The magnets of an eight-pole rotor need a core to sit on. It is shrunk onto a 14.028 mm journal and fills the 56 mm between two balance rings; take the middle of that length as the datum.

There are sixteen magnets, two to a pole end to end. Each is 27.5 mm long and 8.5 mm wide, flat underneath and 3 mm thick in the middle. They are glued with a 0.05 mm line and then wrapped, which adds 0.2 mm. The wrapped rotor turns in a stator with a 28.6 mm bore and twelve slots. Tolerances take up to 0.3 mm of the gap, and we want 0.15 mm left.

The core also carries the magnets' flux. Torque peaks at 2.8 N m, speed at 7,000 rpm, and the rotor gets to about 120 °C. Cogging should be as low as the magnets allow.

Yearly need: 6,000.

Flat-bottomed magnets want flats, so the hub is an octagon, milled on C45 bar. Plain carbon steel carries the flux, and the solid core needs no sheets because the magnets' field stands still in it.

Across flats it measures 21.2 mm. Half of that plus 0.05 mm of glue, 3 mm of magnet and 0.2 mm of wrap makes 13.85 mm, which leaves the 0.45 mm gap asked for. Each flat is 8.8 mm wide for an 8.5 mm magnet.

Twelve slots and eight poles cog 24 times a turn, every 15°. So the hub has two rows of flats, each 28 mm long, turned 7.5° against each other. One row's cogging then largely cancels the other's.

The bore is reamed to 14 mm, 0.028 mm under the journal, and has 0.5 mm chamfers at both ends. The shrink fit takes the torque without a key.

The model, in CadQuery:

```python
"""Rotor hub."""

import cadquery as cq

LEAD_IN = 0.5
HUB_BORE = 14
POLES = 8
SKEW = 7.5
HUB_AF = 21.2
SHEETS = 112  # in the stator, whose stack is as long as this solid hub
SHEET_T = 0.5
STACK_L = SHEETS * SHEET_T


def row(way):
    """One row of flats, above (1) or below (-1) the middle."""
    return (
        cq.Workplane("XY")
        .transformed(rotate=(0, 0, way * SKEW / 2))
        .polygon(POLES, HUB_AF, circumscribed=True)
        .extrude(way * STACK_L / 2)
    )


# two rows of flats, turned against each other to cancel cogging
hub = row(1).union(row(-1))
hub = (
    hub.faces(">Z")
    .workplane(origin=(0, 0, 0))
    .hole(HUB_BORE)
    .faces("<Z or >Z")
    .edges("%CIRCLE")
    .chamfer(LEAD_IN)
)

result = hub
```
